Each drive box of a toy robot is open at its inner end after the motor and gears go in. This part closes it; 40,000 a year.

Datum: the output axis at the box's middle, z toward the wheel, y up.
- The case ends at z = −13.5, outline 38 × 27 mm, wall 1.6, but 2.75 at the top. It has 1.35 mm screw holes at (±17.1, 6) and (±17.1, −10.5), 6 mm deep, for 1.7 × 6.5 mm screws with heads 3.2 mm across and 1.4 mm high.
- The motor's axis is at (−0.35, −5.3). Its rear face is at z = −15.6, with a boss 4.5 mm across to −16.8. It must be centred there and pressed toward the wheel by a foam ring of 12 × 8 × 2.5 mm, squeezed to about 1.8.
- The motor's lead, two 1 mm wires, is wound round a post 4.6 mm across at (0, 6.3), which ends at z = −5. The turns must not slip off when a child tugs the lead. The wires then run down to tags above the motor.
- The other drive's space begins at z = −30.

The foam ring fixes the depth. Squeezed to 1.8 mm behind a motor that ends at −15.6, it wants an inner face at −17.4. A 1.6 mm wall then ends the lid at −19. A round recess in its outside, 14.6 mm across and 0.4 mm deep, leaves 1.2 mm in the middle.

A collar inside the ring has a 4.65 mm bore for the motor's 4.5 mm boss. It stops 0.3 mm short of the can, so the foam does the pressing and takes up the tolerances.

A cross rises from the lid to z = −5.4, 0.4 mm from the end of the lead's post. A 1 mm wire can't get through that gap, so the turns stay on. The cross's lower arm is short and lets the wires down to the tags.

Four wells sink the screw heads, leaving 1.7 mm under each. The wells break out through the rounded sides, where a head's edge stands up to 0.2 mm proud. Two tongues reach 1.5 mm into the case and locate the lid sideways. Up and down only the screws locate it, with 0.1 mm of play either way in their 1.9 mm holes.

It is injection moulded in ABS and parted at the joint, with no slides.

The model, in FreeCAD:

```python
"""Motor lid."""

from math import copysign, cos, radians, sin, tan
import FreeCAD as App
import Part
from FreeCAD import Vector

RING_D = 14.6
DRAFT = 0.6
CLEAT_D = 4.8
MOTOR_BOX, MOTOR_BOX_H, MOTOR_WALL, MOTOR_CORNER, MOTOR_EDGE = 38, 27, 1.6, 5, 2
MOTOR_END, MOTOR_SEAM = MOTOR_BOX / 2, -13.5
MOTOR_INSIDE = MOTOR_END - MOTOR_WALL
MOTOR_SCREWS = [(x, y) for x in (-17.1, 17.1) for y in (6, -10.5)]
MOTOR_BOSSES = [(x + copysign(0.8, x), y) for x, y in MOTOR_SCREWS]
WELL_D, WELL_SEAT = 3.9, -15.2
CAN_L = 18.6
CAN_BOSS_D = 4.5
GEAR_PLATE_Z = (3, 4.5)
MODULE = 0.5
PINION_TEETH, WHEEL_TEETH = 9, 29
CENTRES = MODULE * (PINION_TEETH + WHEEL_TEETH) / 2
LAY_ANGLE, MOTOR_ANGLE = -20, 192.5  # the directions of the two gear steps that lead from the output axis to the motor's
LAY = (CENTRES * cos(radians(LAY_ANGLE)), CENTRES * sin(radians(LAY_ANGLE)))
MOTOR_AT = (LAY[0] + CENTRES * cos(radians(MOTOR_ANGLE)), LAY[1] + CENTRES * sin(radians(MOTOR_ANGLE)))
MOTOR_CLEAT_AT, MOTOR_CLEAT_END = (0, 6.3), -5
KEEPER_R, KEEPER_T, KEEPER_GAP = 3.6, 1.2, 0.4  # a cross on the lid stands over the cleat's end, so that the lead's turns can't slip off


def rounded(w, d, r, z, at):
    """The outline of a w x d rectangle with round corners."""
    a, b = w / 2 - r, d / 2 - r
    corners = [(a, b), (-a, b), (-a, -b), (a, -b)]
    arcs = [Part.makeCircle(r, Vector(at[0] + x, at[1] + y, z), Vector(0, 0, 1), 90 * i, 90 * i + 90)
            for i, (x, y) in enumerate(corners)]
    edges = []
    for i, arc in enumerate(arcs):
        following = arcs[(i + 1) % 4]
        edges += [arc, Part.makeLine(arc.valueAt(arc.LastParameter), following.valueAt(following.FirstParameter))]
    return Part.Wire(edges)


def block(w, d, z0, z1, at=(0, 0), r=0, taper=DRAFT):
    """A box that is w x d at z0 and narrows toward z1."""
    h = abs(z1 - z0)
    inset = h * tan(radians(taper))
    if r:
        foot = rounded(w, d, r, z0, at)
        tip = rounded(w - 2 * inset, d - 2 * inset, r - inset, z1, at)
        return Part.makeLoft([foot, tip], True, True)
    x, y = w / 2, d / 2
    box = Part.makeWedge(-x, 0, -y, -y + inset, -x + inset, x, h, y, y - inset, x - inset)
    box.Placement = App.Placement(Vector(at[0], at[1], z0), App.Rotation(Vector(1, 0, 0), copysign(90, z1 - z0)))
    return box


def post(d, z0, z1, at=(0, 0), taper=DRAFT):
    """A round boss or hole that is d across at z0 and narrows toward z1."""
    h = abs(z1 - z0)
    foot, axis = Vector(at[0], at[1], z0), Vector(0, 0, z1 - z0)
    if not taper:
        return Part.makeCylinder(d / 2, h, foot, axis)
    return Part.makeCone(d / 2, d / 2 - h * tan(radians(taper)), h, foot, axis)


def pilot(d, z0, z1, at=(0, 0)):
    """A blind hole from z0 to z1 with a lead-in at its mouth."""
    lead = Part.makeCone(d / 2 + 0.3, d / 2, 0.3, Vector(at[0], at[1], z0), Vector(0, 0, z1 - z0))
    return post(d, z0, z1, at, taper=0).fuse(lead)


def motor_shell(wall=0):
    """The outside of the lid; with a wall, the room in it."""
    z = wall - MOTOR_END
    flare = 2 * MOTOR_CORNER * tan(radians(2 * DRAFT))  # the drafted sides have their nominal size at the seam
    shell = block(MOTOR_BOX - 2 * wall + flare, MOTOR_BOX_H - 2 * wall + flare, MOTOR_SEAM + MOTOR_CORNER, z, taper=2 * DRAFT)
    shell = shell.makeFillet(MOTOR_CORNER - wall, [e for e in shell.Edges if abs(e.CenterOfMass.z - z) < 0.01 and e.BoundBox.YLength > 1])
    if not wall:
        shell = shell.makeFillet(MOTOR_EDGE, [e for e in shell.Edges if abs(e.CenterOfMass.y) > MOTOR_BOX_H / 2 - 1
                                              and MOTOR_SEAM - e.CenterOfMass.z > 1 - MOTOR_CORNER])
    above = Part.makeBox(2 * MOTOR_BOX, 2 * MOTOR_BOX, 20, Vector(-MOTOR_BOX, -MOTOR_BOX, MOTOR_SEAM))
    return shell.cut(above)


back = GEAR_PLATE_Z[0] - CAN_L - 0.3
room = motor_shell(MOTOR_WALL)
for at in MOTOR_BOSSES:
    room = room.cut(block(8, WELL_D + 2.5, -MOTOR_END, MOTOR_SEAM, at, r=2.8))

lid = motor_shell().cut(room)
lid = lid.fuse(post(CAN_BOSS_D + 3, -MOTOR_INSIDE, back, MOTOR_AT)).removeSplitter()  # centres the motor's rear
lid = lid.cut(pilot(CAN_BOSS_D + 0.15, back, -MOTOR_INSIDE, MOTOR_AT))
# the keeper; its arm toward the motor is short, and lets the lead pass to the tags
for w, d, y in ((2 * KEEPER_R, KEEPER_T, 0), (KEEPER_T, KEEPER_R + CLEAT_D / 2, (KEEPER_R - CLEAT_D / 2) / 2)):
    at = (MOTOR_CLEAT_AT[0], MOTOR_CLEAT_AT[1] + y)
    lid = lid.fuse(block(w, d, -MOTOR_INSIDE, MOTOR_CLEAT_END - KEEPER_GAP, at, r=0.4)).removeSplitter()
for side in (-1, 1):  # tongues that locate it sideways in the case
    lid = lid.fuse(block(1.2, 6, -MOTOR_INSIDE, MOTOR_SEAM + 1.5, (side * (MOTOR_INSIDE - 0.68), -2.2))).removeSplitter()
    lid = lid.fuse(block(1.2, 5.9, -MOTOR_INSIDE + 1.2, MOTOR_SEAM, (side * (MOTOR_INSIDE - 0.3), -2.2))).removeSplitter()
for at in MOTOR_SCREWS:
    lid = lid.cut(post(WELL_D + 0.1, -MOTOR_END, WELL_SEAT, at))
    lid = lid.cut(post(1.9, WELL_SEAT, MOTOR_SEAM, at, taper=0))
lid = lid.cut(post(RING_D, -MOTOR_END, -MOTOR_END + 0.4, taper=10))
for i in range(8):
    at = (9.3 * cos(radians(45 * i)), 9.3 * sin(radians(45 * i)))
    lid = lid.cut(post(1, -MOTOR_END, -MOTOR_END + 0.4, at))

result = lid.removeSplitter()
Part.show(result)
```
